This is the box of a powered drawer in a delivery robot. It carries 10 kg of meals or parcels, and a guest may lean on the drawer's front with 100 N, 44 mm ahead of the box. A loose tray inside catches spills.

Datum: the box's front face, middle line and underside.
- Ball slides left and right leave 237.8 mm between them. Their M4 screws come from outside, 78 and 270 mm back and 24 mm up.
- A gear rack hangs under the middle line on M3 screws at 54, 174 and 294 mm.
- A steel catch hangs 50 mm left of it, on M3 screws at 276 and 296 mm.
- The drawer's front is screwed on from inside with 3.5 mm tapping screws, at 20 and 78 mm height, 60 mm to each side.

Free room is 325 mm in length and 170 mm in height. 600 a year.

Four walls folded up from one floor make the box without a weld. I use 2 mm 5052-H32, which takes a 2 mm inner bend without cracking, laser-cut and then painted for cleaning. Guests reach in over the rim, where square cut edges can cut a hand. So the rim and the upright ends of the walls are rounded by 0.5 mm, the corner tips too, before the box is painted.

The box is 320 mm long, 156 mm high and 237.8 mm wide, so it just fills the gap between the slides. The end walls stand between the side walls with 0.4 mm to spare, and each lower corner has a relief so the bends don't tear. The corners aren't tight, which is acceptable because the tray holds the liquid.

The slide screws come from outside into thin sheet, so the side walls have 5.4 mm holes for clinch nuts. With 10 kg inside and 100 N on the front, the two forward nuts carry about 110 N each, little for M4. The front wall has four 4.5 mm holes for the drawer front, and the floor five of 3.4 mm for rack and catch.

The model, in CadQuery:

```python
"""Deep bin. The origin lies on the middle line, 184 mm behind the box's front face and 38 mm below its underside; the front is -x, the left -y."""

import cadquery as cq

SIDES = (-1, 1)
CLEAR = {3: 3.4, 4: 4.5, 5: 5.5, 6: 6.6}  # clearance holes, ISO 273 medium
CLINCH_D = {3: 4.2, 4: 5.4}
FRAME_Y = 132
SLIDE_X = -10
SLIDE_Z = 62
SLIDE_T = 12.7 + 0.4  # a 12.7 ball slide takes up a gap of 12.7 to 13.5, and is drawn as fitted
SLIDE_BIN_HOLES = (-96, 96)
BIN_X, BIN_Y, BIN_Z, BIN_T, BIN_H = (-184, 136), FRAME_Y - SLIDE_T, 38, 2, (156, 90)
RIM_ROUND = 0.5  # guests reach in over the rim
RIB_Z = (58, 116)
RIB_SCREW_Y = 60
RACK_SCREW_X = (-130, -10, 110)
KEEPER_X = 84
KEEPER_Y = -50
KEEPER_L = 36
KEEPER_HOLES = 20

KEEPER_SCREWS = [(KEEPER_X + (KEEPER_L + s * KEEPER_HOLES) / 2, KEEPER_Y) for s in SIDES]


def block(x, y, z):
    """A box between two values on each axis."""
    size = [abs(b - a) for a, b in (x, y, z)]
    return cq.Workplane("XY", origin=(min(x), min(y), min(z))).box(*size, centered=False)


def folded(outer, inner, bends, r):
    """A sheet bent up on two sides, between an outer and an inner block, with inner bend radius r."""
    return outer.edges(bends).fillet(r + BIN_T).cut(inner.edges(bends).fillet(r))


BIN_NUTS = [(SLIDE_X + x, SLIDE_Z) for x in SLIDE_BIN_HOLES]
BIN_FRONT_SCREWS = [(s * RIB_SCREW_Y, z) for z in RIB_Z for s in SIDES]
BIN_FLOOR_SCREWS = [(x, 0) for x in RACK_SCREW_X] + KEEPER_SCREWS
height = BIN_H[0]

t, (x0, x1), top = BIN_T, BIN_X, BIN_Z + height
relief = 2 * t + 1.5

# floor with the side walls, then floor with the front and rear walls
x, y = (x0 + relief, x1 - relief), BIN_Y - relief
box = folded(
    block(x, (-BIN_Y, BIN_Y), (BIN_Z, top)),
    block(x, (t - BIN_Y, BIN_Y - t), (BIN_Z + t, top)),
    "|X and <Z",
    t,
).union(
    folded(
        block((x0, x1), (-y, y), (BIN_Z, top)),
        block((x0 + t, x1 - t), (-y, y), (BIN_Z + t, top)),
        "|Y and <Z",
        t,
    )
)

# above the corner reliefs the walls run on to the corners
for s in SIDES:
    box = box.union(block((x0, x1), (s * BIN_Y, s * (BIN_Y - t)), (BIN_Z + relief + 1, top)))
for x in (x0, x1 - t):
    box = box.union(block((x, x + t), (t + 0.4 - BIN_Y, BIN_Y - t - 0.4), (BIN_Z + relief + 1, top)))

# rim and wall ends; together they round the corner tips too
box = box.edges().filter(lambda e: e.Center().z > BIN_Z + height / 2).fillet(RIM_ROUND)

nuts = cq.Workplane("XZ").pushPoints(BIN_NUTS).circle(CLINCH_D[4] / 2).extrude(BIN_Y, both=True)
front_screws = (
    cq.Workplane("YZ", origin=(x0, 0, 0)).pushPoints(BIN_FRONT_SCREWS).circle(CLEAR[4] / 2).extrude(t)
)
floor_screws = (
    cq.Workplane("XY", origin=(0, 0, BIN_Z)).pushPoints(BIN_FLOOR_SCREWS).circle(CLEAR[3] / 2).extrude(t)
)

result = box.cut(nuts).cut(front_screws).cut(floor_screws)
```
